An osmometer lowers a temperature probe and a stirring wire into a sample tube. This part holds the probe, centres the tube on it and pushes the tube down. The datum is the underside of the head's plate, on the tube's axis.

- The plate is 10 mm thick with a 14 mm bore. M3 set screws press on the part from the front and the right, at mid-thickness.
- The tube's rim is 29 mm below the datum and 15 mm across. Its bore is 11.6 mm for the first 9 mm, then narrows.
- The probe is a 1.6 mm tube on the axis, with leads leaving at the top. It must be replaceable.
- The wire is 0.8 mm thick and runs 3.2 mm to the left of the axis. It swings 4.4° forward and back about a line 27 mm above the datum, and mustn't touch.
- The head can press on the rim with at most 7 N.
- After each test it is wiped with damp tissue, also with 70% ethanol.
- 800 a year.

The tube has to be centred on the probe, so the same piece guides both. A nose of 11.4 mm enters the 11.6 mm bore with 0.1 mm of play at each side. Its end tapers to 7.6 mm to find a tube that stands off centre. The nose is 8 mm long and stops 1 mm before the bore narrows. Above it a 15.5 mm shoulder, slightly wider than the rim, pushes it down.

I turn it from acetal, which slides on a plastic tube, stands water and ethanol, and carries little heat from the head to the cold sample.

A 1.65 mm hole guides the probe over the lowest 19 mm, where an M3 set screw holds it. Above that the hole is 2.6 mm, which saves drilling a fine hole through all 47 mm.

The wire runs in a 1.6 mm slot, open to the front so that it can be milled and wiped. Its floor slopes backward because the swing grows downward. At the nose the wire reaches 64 x tan 4.4° + 0.4 = 5.3 mm behind the axis, so there the slot passes right through.

CAD program (OpenSCAD, mm):

```openscad
// Mandrel.

$fn = 96;

eps = 0.01;
PITCH = 0.5;  // M3
HEAD_T = 10;
SHANK_D = 14;
MANDREL = [[3.8, -37], [5.7, -33.5], [5.7, -29], [7.75, -29], [7.75, -2], [9.5, -2], [9.5, 0],
           [(SHANK_D - 0.06) / 2, 0], [(SHANK_D - 0.06) / 2, HEAD_T - 0.5], [6.5, HEAD_T]];
WIRE_Y = 3.2;
SLOT_W = 1.6;
SLOT_FLOOR = [[2.2, HEAD_T], [6.1, -37]];


// Extrudes an XZ profile from y = ys[0] to y = ys[1].
module across(points, ys) {
    translate([0, ys[1], 0])
        rotate([90, 0, 0])
            linear_extrude(ys[1] - ys[0])
                polygon(points);
}

module turned(points) {
    rotate_extrude()
        polygon(points);
}

function to_axis(profile) =
    concat([[0, profile[0][1]]], profile, [[0, profile[len(profile) - 1][1]]]);

// Bores run along +z from the origin; depth excludes the drill point.
module drill(d, depth) {
    turned([[0, -eps], [d / 2, -eps], [d / 2, depth], [0, depth + d / 2 * tan(31)]]);
}

module tap(d, depth) {
    translate([0, 0, -eps])
        cylinder(d = d, h = depth + eps);
    drill(d - PITCH, depth + 3 * PITCH);
}

module slot() {
    top = SLOT_FLOOR[0];
    bottom = SLOT_FLOOR[1];
    across([[-10, top[1] + eps], [top[0], top[1] + eps], top,
            bottom, [bottom[0], bottom[1] - eps], [-10, bottom[1] - eps]],
           [WIRE_Y - SLOT_W / 2, WIRE_Y + SLOT_W / 2]);
}

difference() {
    turned(to_axis(MANDREL));
    slot();
    translate([-7.75, 0, -23])
        rotate([0, 90, 0])
            tap(3, 8);
    translate([0, 0, -37])
        drill(1.65, 19);
    translate([0, 0, HEAD_T])
        rotate([180, 0, 0])
            drill(2.6, 28.5);
}
```
